- Job: front plate that holds nine controls of a kitchen machine and carries their scales. One a year.
- Datum: middle of the panel; a to the right, b up.
- It sits from behind in a recess of 84.6 by 102.6 mm, R2; the visible opening is 80 by 98 mm.
- Four toggles, M6 bushes: b 30, pitch 18.5.
- Three potentiometers, M7 bushes: b 10, pitch 29; they turn 300°, with 11 mm knobs.
- Slider at b -7.5: lever 4.1 by 1.8 mm, travel 60; its cap, centred on the lever, measures 8 mm along a and 11 mm along b.
- Selector, M9 bush: b -33.5; six positions 30° apart, with a 20 mm knob.
- The rotary bushes reach 5.2 mm beyond the panel's back, and their nuts are 2 mm high.
- All controls are soldered to one board behind.
- Load: 5 N press on any control. Wiped often.

The rotary bushes settle the thickness: 5.2 mm less a 2 mm nut leaves 3.2 mm, so I take 3 mm sheet. Red acrylic is coloured right through, so engraved marks and cut edges need no paint. One laser job cuts the outline and holes and engraves the scales.

The panel measures 84 by 102 mm, which leaves 0.3 mm round it in the recess and a 2 mm overlap behind the opening's rim.

Each bush hole is 0.5 mm larger than its thread. Nine controls soldered to one board never line up exactly, and this play lets the panel drop over all of them. The slider's slot is 66 by 2.8 mm; the lever sweeps 64.1 mm, so it stops inside its own unit and not on the acrylic.

The marks are 0.3 mm wide and deep: five round each small knob, four along the slider and six at the selector. Those of the knobs start outside the rims. Those of the slider run from 6.5 to 9.5 mm below the slot's middle, since its cap reaches 5.5 mm down: of a mark from 3 to 6 mm, only 0.5 mm would show when the cap stands at it. Where they are, they clear the cap by 1 mm and the selector's marks by 5 mm.

The part in FreeCAD (millimetres):

```python
"""Control panel."""

import math
import FreeCAD as App
import Part
from FreeCAD import Vector

ACRYLIC = 3
PANEL = (84, 102)
TOGGLE_PITCH = 18.5
TOGGLES = [((k - 1.5) * TOGGLE_PITCH, 30) for k in range(4)]
POTS, POT_TURN = [(k * 29, 10) for k in (-1, 0, 1)], 300
SLIDER = (0, -7.5)
SLIDER_TRAVEL = 60
SLIDER_SLOT = (66, 2.8)
SELECTOR = (0, -33.5)
SELECTOR_STEP = 30
SELECTOR_WAYS = 6
SELECTOR_END = SELECTOR_STEP * (SELECTOR_WAYS - 1) / 2
TOGGLE_BUSH = 6
POT_BUSH = 7
SELECTOR_BUSH = 9
BUSH_PLAY = 0.5
TICK = 0.3
MARK_DEEP = 0.3


def polar(r, angle):
    return r * math.cos(math.radians(angle)), r * math.sin(math.radians(angle))


def holes(places, d, z0, z1):
    return [Part.makeCylinder(d / 2, z1 - z0, Vector(x, y, z0)) for x, y in places]


def pad(w, h, r, thick):
    box = Part.makeBox(w, h, thick, Vector(-w / 2, -h / 2, 0))
    corners = [e for e in box.Edges if e.BoundBox.ZLength > thick / 2]
    return box.makeFillet(r, corners)


def slot(long, wide, thick, at=(0, 0)):
    x, y = at
    r = wide / 2
    h = long / 2 - r
    wire = Part.Wire([
        Part.LineSegment(Vector(x - h, y - r, 0), Vector(x + h, y - r, 0)).toShape(),
        Part.Arc(Vector(x + h, y - r, 0), Vector(x + h + r, y, 0), Vector(x + h, y + r, 0)).toShape(),
        Part.LineSegment(Vector(x + h, y + r, 0), Vector(x - h, y + r, 0)).toShape(),
        Part.Arc(Vector(x - h, y + r, 0), Vector(x - h - r, y, 0), Vector(x - h, y - r, 0)).toShape(),
    ])
    return Part.Face(wire).extrude(Vector(0, 0, thick))


def shifted(pins, *places):
    return [(a + u, b + v) for a, b in places for u, v in pins]


def ticks():
    """The engraved marks that knobs, slider and selector are read by: (from, to); their number and places."""
    ray = lambda at, r0, r1, angle: tuple(shifted([polar(r, 90 + angle) for r in (r0, r1)], at))
    marks = [ray(at, 7.5, 9.5, POT_TURN * (k / 4 - 0.5)) for at in POTS for k in range(5)]
    marks += [ray((SLIDER_TRAVEL * (k / 3 - 0.5), SLIDER[1]), 6.5, 9.5, 180) for k in range(4)]
    return marks + [ray(SELECTOR, 11.5, 16, SELECTOR_STEP * k - SELECTOR_END) for k in range(SELECTOR_WAYS)]


panel = pad(*PANEL, 2, ACRYLIC)
cuts = []
for places, bush in ((TOGGLES, TOGGLE_BUSH), (POTS, POT_BUSH), ([SELECTOR], SELECTOR_BUSH)):
    cuts += holes(places, bush + BUSH_PLAY, 0, ACRYLIC)
cuts.append(slot(*SLIDER_SLOT, ACRYLIC, SLIDER))
for (a0, b0), (a1, b1) in ticks():
    mark = Part.makeBox(math.hypot(a1 - a0, b1 - b0), TICK, MARK_DEEP, Vector(0, -TICK / 2, 0))
    angle = math.degrees(math.atan2(b1 - b0, a1 - a0))
    mark.Placement = App.Placement(Vector(a0, b0, ACRYLIC - MARK_DEEP), App.Rotation(Vector(0, 0, 1), angle))
    cuts.append(mark)

result = panel.cut(cuts)
Part.show(result)
```
